A floor cleaning robot carries a 200 g lidar on its nose, and we need the support under it. Take as datum the point on the steel roof plate's upper face level, directly below the lidar's axis; x points forward.

The roof plate ends at x -24. Two M5 screw heads stand on it at x -32, 39 mm either side of centre. A 3 mm plastic cap must rest on your support at 39 mm height, with the lidar on top. Its four M3 screws come from above at ±22 mm in both directions, and reach 3 mm below the cap. The cable comes down the axis through a 16 mm hole in the cap.

Stay behind x 30, ahead of x -48, and within a 44 mm radius of the axis in front. Someone may lean on the lidar with 100 N. Indoor use, damp. 1,500 a year.

The lidar stands ahead of the roof plate's edge, so the support has to reach forward from a foot behind it. One strip of 3 mm S235, laser cut and bent to a C that opens forward, does this with two bends. It welds to the steel roof. S235 rusts in the damp, so the two are powder-coated after welding, with the M3 holes plugged.

The upright's middle stands 39 mm behind the axis. With 100 N on the lidar's axis it sees 3.9 N m; a section of 54 × 3 mm has 81 mm³, so the stress is 48 MPa.

The 54 mm width leaves 3.5 mm beside the lidar's screw holes, and keeps the foot clear of the M5 heads at ±39. The top runs to x 28 and ends short of the limit. Its four holes are tapped M3 through the full 3 mm, six threads, which is as far as the screws reach. A 16 mm hole continues the cable's way down.

CAD program (CadQuery, mm):

```python
"""Lidar seat. The brief's datum lies at X 229, Y 0, Z 607 here."""

import cadquery as cq

SIDES = (-1, 1)  # right, left
TOP_Z = 646
POD_X = 229
LIDAR_SCREWS = [(sx * 22, sy * 22) for sx in SIDES for sy in SIDES]
SHEET = 3
ROOF_Z = 607
FLANGE = 22
MAST_WEB = 183

web = MAST_WEB + 7
outside, inside = web - SHEET / 2, web + SHEET / 2
foot_end, top_end = web + FLANGE - 4, POD_X + 28

seat = (
    cq.Workplane("XZ")
    .polyline([
        (foot_end, ROOF_Z),
        (outside, ROOF_Z),
        (outside, TOP_Z),
        (top_end, TOP_Z),
        (top_end, TOP_Z - SHEET),
        (inside, TOP_Z - SHEET),
        (inside, ROOF_Z + SHEET),
        (foot_end, ROOF_Z + SHEET),
    ])
    .close()
    .extrude(27, both=True)
)

# Bends: inside radius SHEET, outside radius 2 * SHEET
seat = seat.faces(">X[1]").edges("|Y").fillet(SHEET)
seat = seat.edges("|Y and <X").fillet(2 * SHEET)

# Lidar screws and the cable hole
seat = (
    seat.copyWorkplane(cq.Workplane("XY", origin=(POD_X, 0, TOP_Z)))
    .pushPoints(LIDAR_SCREWS)
    .hole(3, SHEET)
    .copyWorkplane(cq.Workplane("XY", origin=(POD_X, 0, TOP_Z)))
    .pushPoints([(0, 0)])
    .hole(16, SHEET)
)

result = seat
```
